A rover's wheel hangs from its steering head by two parallel plates, 44.45 mm apart; eight plates are needed a year. With x outward from the steering axis and z up from the ground, the head is a bar from x = −110 to 22 and z = 234 to 258, with M4 threads at (15, 246), (−10, 246) and (−103, 249). The axle housing spans x = 9 to 55 and z = 81 to 122, with M4 threads at x = 27 and 41, z = 86.5 and 116.5. The wheel is 203 mm in diameter, centred at z = 101.5, and reaches inboard to x = −30; round the housing it is hollow to a radius of 44 mm. The ground pushes up with 98 N at x = 22 and, at peak drive, 118 N square to the plates. Stones and dust are normal.

The wheel fills the space straight below the head, so the plate has to go round it: inboard along the head, down behind the tyre, then out into the hollow wheel. The upright part lies between x = −113 and −77, which leaves 47 mm to the wheel, and the head's underside clears the tyre's top by 31 mm.

The lower arm is as high as the housing, 41.3 mm. With the plate 7.94 mm thick, its outer corners reach a radius of 36.6 mm inside the 44 mm hollow.

The drive force bends the plates in their soft direction, so I keep them thick and save weight in the profile. Thirteen triangular windows leave a zigzag of 5 mm webs with rounded corners. Laser cutting makes these at no extra effort. At the upper inboard corner, where the zigzag turns down, I leave out the triangle with its nodes at (−95, 254.5), (−109.5, 231) and (−80.5, 212). It would overlap the window before it, and the two would merge into one opening about 28 mm high, with no web across it. The metal that stays there instead adds under 4 g a plate. The material is 6061-T6, drilled 4.5 mm for the M4 screws and anodised.

CAD program (CadQuery, mm):

```python
"""Leg plate. x as on the leg, y is the height above the floor."""

import math
import cadquery as cq

TYRE_D = 203
AXLE_Z = TYRE_D / 2
LEG_TOP = 258
BEAM = 24
LEG_T = 7.94
LEG_NOSE, LEG_BACK, LEG_THROAT = 23, -113, -77
HEAD_SCREWS = [(15, 246), (-10, 246), (-103, 249)]
TRUSS = [(-16, 237.5), (-30, 254.5), (-44, 237.5), (-60, 254.5), (-78, 237.5), (-95, 254.5), (-109.5, 231), (-80.5, 212), (-109.5, 194),
         (-82, 174), (-108, 158), (-71, 146), (-92, 129), (-54, 119), (-70, 88), (-36, 84)]  # nodes of the zigzag
TRUSS_WEB, TRUSS_R = 5, 2.4
TRUSS_SOLID = 5  # index of the triangle that gets no window: where the zigzag turns down, it would overlap the one before it
MOTOR_X = 5
MOTOR_PLATE_T = 4
HOUSING_L = 46
HOUSING_H = 41.275
HOUSING_X = MOTOR_X + MOTOR_PLATE_T
HOUSING_SIDE = ((18, 32), 15)
SIDES = (-1, 1)
CLEARANCE = {3: 3.4, 4: 4.5, 5: 5.5}


def round_corners(body, corners):
    """Rounds the body's upright edges, given as x, y, radius."""
    for x, y, r in corners:
        if r:
            body = body.edges("|Z").edges(cq.selectors.NearestToPointSelector((x, y, LEG_T / 2))).fillet(r)
    return body


HOUSING_SCREWS = [(HOUSING_X + x, AXLE_Z + s * HOUSING_SIDE[1]) for x in HOUSING_SIDE[0] for s in SIDES]


def truss_window(a, b, c):
    """The triangle between three nodes, less half a web on each side."""
    sides = [math.dist(b, c), math.dist(a, c), math.dist(a, b)]
    centre = [sum(s * p[i] for s, p in zip(sides, (a, b, c))) / sum(sides) for i in (0, 1)]
    inner = abs((b[0] - a[0]) * (c[1] - a[1]) - (c[0] - a[0]) * (b[1] - a[1])) / sum(sides)
    points = [tuple(m + (v - m) * (1 - TRUSS_WEB / 2 / inner) for v, m in zip(p, centre)) for p in (a, b, c)]
    return cq.Workplane("XY").polyline(points).close().extrude(LEG_T).edges("|Z").fillet(TRUSS_R)


low, high, tip = AXLE_Z - HOUSING_H / 2, AXLE_Z + HOUSING_H / 2, HOUSING_X + HOUSING_L
corners = [(LEG_NOSE, LEG_TOP, 1.5), (LEG_BACK, LEG_TOP, 11), (LEG_BACK, 160, 25), (-70, low, 14), (tip, low, 2), (tip, high, 2),
           (-52, high, 26), (LEG_THROAT, 168, 25), (LEG_THROAT, LEG_TOP - BEAM, 6), (LEG_NOSE, LEG_TOP - BEAM, 1.5)]
plate = cq.Workplane("XY").polyline([c[:2] for c in corners]).close().extrude(LEG_T)
plate = round_corners(plate, corners)
for k in range(len(TRUSS) - 2):
    if k != TRUSS_SOLID:
        plate = plate.cut(truss_window(*TRUSS[k:k + 3]))
plate = (
    plate.faces(">Z").workplane(origin=(0, 0, 0))
    .pushPoints(HEAD_SCREWS + HOUSING_SCREWS)
    .hole(CLEARANCE[4])
)

result = plate
```
